A small tendon guide sits on the back of the first and second segments of each finger of a haptic glove, and something has to keep it there. That is this part. The glove's sleeve is a knit tube, 21 mm outside. The guide is 10 mm long along the finger, and its saddle has a radius of 11.5 mm about the finger's axis, so there is 1 mm between saddle and sleeve.

The guide's middle is 10 mm from the finger's middle joint. On the palm side the sleeve is cut back and ends 8.8 mm from that joint, where a fold of cloth opens and closes. The tendon, at up to 42 N, runs over the guide and presses it toward the finger; the part only has to stop it from tipping or wandering. Fingers vary, and the glove is pulled on and off daily. Quantity: 1,600 a year.

Since the tendon presses the guide down, a light ring round the finger is enough. I use elastic tape, 1 mm thick, sewn into a ring of 21 mm inside. It fills the space under the saddle, gives with different fingers, and can be both sewn to the sleeve and bonded to the guide.

The width is set by the palm side. A ring as wide as the guide would reach to 5 mm from the joint, past the sleeve's edge at 8.8 mm and into the fold. At 5 mm wide, under the half of the guide away from the joint, it ends 10 mm from the joint and stays 1.2 mm clear of that edge.

Tape comes in this width, so each ring takes one cut and one seam.

CAD program (build123d, mm):

```python
"""Guide strap. x runs along the finger; the origin is on the finger's axis in the middle of the ring, 12.5 from the middle joint."""

from collections import namedtuple
from build123d import *

CLOTH = 1
Tip = namedtuple("Tip", "sleeve half flat reach roller")  # only the first, the sleeve's outer radius, is used here
FINGER_TIP = Tip(10.5, 10, 6.2, 25, 19)
STRAP_WIDTH = 5
UP = (Align.CENTER, Align.CENTER, Align.MIN)
CUT = Mode.SUBTRACT


def bores(places, d, x0, x1, mode=CUT):
    """Round features along x, at (y, z)."""
    with Locations(*[Pos(x0, y, z) * Rot(Y=90) for y, z in places]):
        Cylinder(d / 2, x1 - x0, align=UP, mode=mode)


tip = FINGER_TIP

with BuildPart() as part:
    bores([(0, 0)], 2 * (tip.sleeve + CLOTH), -STRAP_WIDTH / 2, STRAP_WIDTH / 2, Mode.ADD)
    bores([(0, 0)], 2 * tip.sleeve, -STRAP_WIDTH, STRAP_WIDTH)

result = part.part
```
